Three AA cells sit in the tail of a walking toy, and this cover closes the bay from below. It may open only with a screwdriver, and must hold the cells in when the toy is dropped.

Measures in mm: X along the tail toward the body, Z up, y = 0 in the middle.
- Window: x = -81 to -13.5, everything below about z = -12. The tail's wall is 1.8.
- Tail's outside: 43 wide with its bottom at z = -25 at x = -22; 35 wide and z = -22.5 at x = -85.
- Lower cells: 14.3 across, axes at y = ±7.4, z = -12, from x = -16 to -69.
- Screw: 2.6 x 8, head 4.9. It enters a boss 7.2 across at x = -76, whose face is at z = -17 and holds a washer that keeps the screw on the cover.
- Quantity: 100,000 a year.

The cover continues the tail's outside, so it is a trough-shaped ABS shell, 1.8 mm thick like the wall around it. Injection moulding fits the double curve and the volume. The mould parts at the rim.

One screw is enough if the other end hooks. A tab 8 mm wide and 1.1 thick reaches 2.2 mm past the window's front edge, behind the tail's wall. At the rim the front gap is about 0.5 and the rear one about 0.7, which leaves room to tip the cover in.

At x = -76 a boss rises to z = -17 and meets the tray's boss face to face, so tightening the screw does not bend the shell. The head lies in a 5.4 well on a 1.8 floor, out of reach of fingers.

Two cross ribs, at x = -28 and -58, stop 0.2 under the lower cells. In a drop the cells land on them and not on the contacts alone. The surface is left smooth.

The part in CadQuery (millimetres):

```python
"""Tail door."""

import math
import cadquery as cq

WALL = 1.8
DRAFT = math.tan(math.radians(1))  # on walls, boss, ribs and well
SHUT_ANGLE = 4  # lean of an edge at which the mould's halves shut on each other
SHUT = math.tan(math.radians(SHUT_ANGLE))
TAIL = [(-121, 28, -120, 32, 2.2), (-129, 23, -133, 31, 4.2), (-133, 16, -146, 20, 6.5), (-130, 9, -145, -2, 8.5), (-121, 6, -126, -16, 11),
        (-103, 6, -104, -20, 13.5, 2.2, 2.5), (-85, 9.5, -85, -22.5, 17.5, 2.2, 2.9), (-69, 13, -69, -23.5, 19.5, 2.2, 3.1), (-43, 18, -43, -24.5, 20.5, 2.2, 3),
        (-22, 22, -22, -25, 21.5, 2.3, 2.7), (4, 27, 4, -26.5, 23, 2.3, 2.4)]
TAIL_WALL, DOOR_TOP = 2.4, -12.1  # wall of the tail's curled tip, which lies beyond this cover; height of the cover's rim
DOME = [(0.34, 0.94, 0.94), (0.64, 0.77, 0.76), (0.82, 0.58, 0.55), (0.93, 0.4, 0.3), (1, 0.22, 0)]  # run, breadth and height of a form's round end
LEAN = 0.05  # draft of the skin at its seam
CLEAR = 2.9
WELL = 5.4
SEAT = 1.8
CELL_D = 14.3
BAY_Z = -12
DOOR = (-81, -13.5)
DOOR_SCREW = -76


def rounded(row, depth, way):
    """Rows that close a form with a dome, `depth` beyond this row."""
    xa, za, xb, zb, w, na, nb = row
    x, z, span, out = (xa + xb) / 2, (za + zb) / 2, math.hypot(xb - xa, zb - za), []
    for run, wide, high in DOME:
        dx, dz = (za - zb) * way * depth * run / span, (xb - xa) * way * depth * run / span
        out.append((x + (xa - x) * wide + dx, z + (za - z) * wide + dz, x + (xb - x) * wide + dx, z + (zb - z) * wide + dz, w * high, 2 + (na - 2) * high, 2 + (nb - 2) * high))
    return out


def running(steps):
    """Distance from the start to each end of these steps."""
    run = [0]
    for step in steps:
        run.append(run[-1] + step)
    return run


def passed(run, s):
    """Number of places in a run that lie no further than s."""
    return sum(place <= s for place in run)


def even(rows, step):
    """Rows at even steps, on curves that pass through the given ones without overshoot."""
    steps = [math.hypot(max(math.dist(a[:2], b[:2]), math.dist(a[2:4], b[2:4])), a[4] - b[4]) for a, b in zip(rows, rows[1:])]
    rates = [[(v - u) / h for u, v in zip(a, b)] for a, b, h in zip(rows, rows[1:], steps)]
    slopes = [rates[0], *([2 * p * q / (p + q) if p * q > 0 else 0 for p, q in zip(a, b)] for a, b in zip(rates, rates[1:])), rates[-1]]
    run, count, out = running(steps), max(round(sum(steps) / step), 24), []
    for i in range(count):
        s = run[-1] * i / count
        k = passed(run, s) - 1
        t, h = (s - run[k]) / steps[k], steps[k]
        out.append([(1 + 2 * t) * (1 - t) ** 2 * a + t * (1 - t) ** 2 * h * p + t * t * (3 - 2 * t) * b + t * t * (t - 1) * h * q
                    for a, b, p, q in zip(rows[k], rows[k + 1], slopes[k], slopes[k + 1])])
    return out + [rows[-1]]


def inward(rows, wall):
    """The same rows, one wall further in."""
    out = []
    for k, (xa, za, xb, zb, w, na, nb) in enumerate(rows):
        p, q, span = rows[max(k - 1, 0)], rows[min(k + 1, len(rows) - 1)], math.hypot(xb - xa, zb - za)
        ex, ez = (xb - xa) / span, (zb - za) / span
        ahead = [abs((q[i] - p[i]) * ez - (q[i + 1] - p[i + 1]) * ex) for i in (0, 2)]
        a, b = (wall * min(math.dist(p[i:i + 2], q[i:i + 2]) / run, 1.5) for i, run in zip((0, 2), ahead))
        out.append((xa + ex * a, za + ez * a, xb - ex * b, zb - ez * b, w - wall * min(math.hypot(1, 2 * (q[4] - p[4]) / sum(ahead)), 1.5), na, nb))
    return out


def faired(points):
    return [points[0], *(tuple((a + b * 4 + c) / 6 for a, b, c in zip(*three)) for three in zip(points, points[1:], points[2:])), points[-1]]


def form(rows, ends, inset=0.0, step=2.5):
    """Half of a sculpted link, standing on y = 0: a surface through its rows, `inset` under the skin, closed by domes as deep as `ends`.
    It rises from y = 0 without an undercut, because the tail's halves leave their mould along Y; the cover leaves its own along Z."""
    rows = [(*row, 2.3, 2.3)[:7] for row in rows]
    rows = inward(rows, inset) if inset else rows
    rows, grid = even(rounded(rows[0], ends[0] - inset, -1)[::-1] + rows + rounded(rows[-1], ends[1] - inset, 1), step), []
    count = max(round(max(math.dist(r[:2], r[2:4]) * 0.6 + 1.5 * r[4] for r in rows) / step), 14)
    for xa, za, xb, zb, w, na, nb in rows:
        half, fine, points = math.hypot(xb - xa, zb - za) / 2, [], []
        for k in range(121):
            c, n = math.cos(k * math.pi / 120), na if k < 60 else nb
            rise = math.sin(k * math.pi / 120) ** (2 / n) if 0 < k < 120 else 0
            fine.append((-(half - min(LEAN * w, half / 4) * rise) * math.copysign(abs(c) ** (2 / n), c), rise))
        run = running(math.hypot(b[0] - a[0], (b[1] - a[1]) * w) for a, b in zip(fine, fine[1:]))
        for k in range(count + 1):
            s = run[-1] * k / count
            i = min(passed(run, s), 120) - 1
            u, rise = (a + (b - a) * (s - run[i]) / (run[i + 1] - run[i]) for a, b in zip(fine[i], fine[i + 1]))
            points.append(((xa + xb + (xb - xa) * u / half) / 2, rise * w, (za + zb + (zb - za) * u / half) / 2))
        grid.append(faired(points))
    skin = cq.Face.makeSplineApprox([[cq.Vector(*p) for p in faired(line)] for line in zip(*grid)], tol=0, minDeg=3, maxDeg=3)
    base = cq.Face.makeFromWires(skin.outerWire())
    return cq.Workplane(obj=cq.Solid.makeSolid(cq.Shell.makeShell([skin, base])))


def block(x0, x1, y0, y1, z0, z1):
    return cq.Workplane(origin=(x0, y0, z0)).box(x1 - x0, y1 - y0, z1 - z0, centered=False)


def riser(x0, x1, y0, y1, z0, z1, draft=DRAFT):
    """A block that has these sizes at z0, and narrows toward z1 by the draft, or widens if that is negative."""
    less = 2 * draft * abs(z1 - z0)
    return (
        cq.Workplane(origin=((x0 + x1) / 2, (y0 + y1) / 2, z0))
        .rect(x1 - x0, y1 - y0)
        .workplane(offset=z1 - z0)
        .rect(x1 - x0 - less, y1 - y0 - less)
        .loft(ruled=True)
    )


def well(d, z0, z1):
    """A round pin at the screw, `d` across at z0, that widens down to z1 by the draft."""
    length = z0 - z1
    return cq.Solid.makeCone(d / 2, d / 2 + DRAFT * length, length, cq.Vector(DOOR_SCREW, 0, z0), cq.Vector(0, 0, -1))


seat = BAY_Z - 5
gap = 0.15

window = riser(DOOR[0] + 0.3 + gap, DOOR[1] - gap, -30 + gap, 30 - gap, DOOR_TOP, -30)
tab = block(DOOR[1] - 3, DOOR[1] + 2.2, -4, 4, -23.9, -21.8).cut(block(DOOR[1] - 0.3, 0, -5, 5, -30, -22.9))  # the tab that hooks behind the tail's wall
skin = (
    form(TAIL, (3, 8))
    .intersect(window)
    .mirror("XZ", union=True)
    .union(tab)
    .cut(well(WELL, seat - SEAT, -30))
    .cut(cq.Workplane(origin=(DOOR_SCREW, 0, -25)).circle(CLEAR / 2).extrude(seat + 1 + 25))
)

curl = inward([(*row, 2.3, 2.3)[:7] for row in TAIL[2:7]], TAIL_WALL - WALL)[:-1]
room = (
    form(curl + TAIL[6:], (7, 8), WALL)
    .mirror("XZ", union=True)
    .intersect(riser(DOOR[0] - 3, DOOR[1] + 5, -30, 30, DOOR_TOP, -30, SHUT))
)
for x in (-28, -58):  # ribs
    room = room.cut(riser(x - 0.6, x + 0.6, -11, 11, BAY_Z - CELL_D / 2 - 0.2, -30, -DRAFT))
room = room.cut(well(WELL + 2.4, seat, -30)).cut(block(DOOR[1] - 3, DOOR[1] + 2.2, -4, 4, -30, -21.8))

result = skin.cut(room)
```
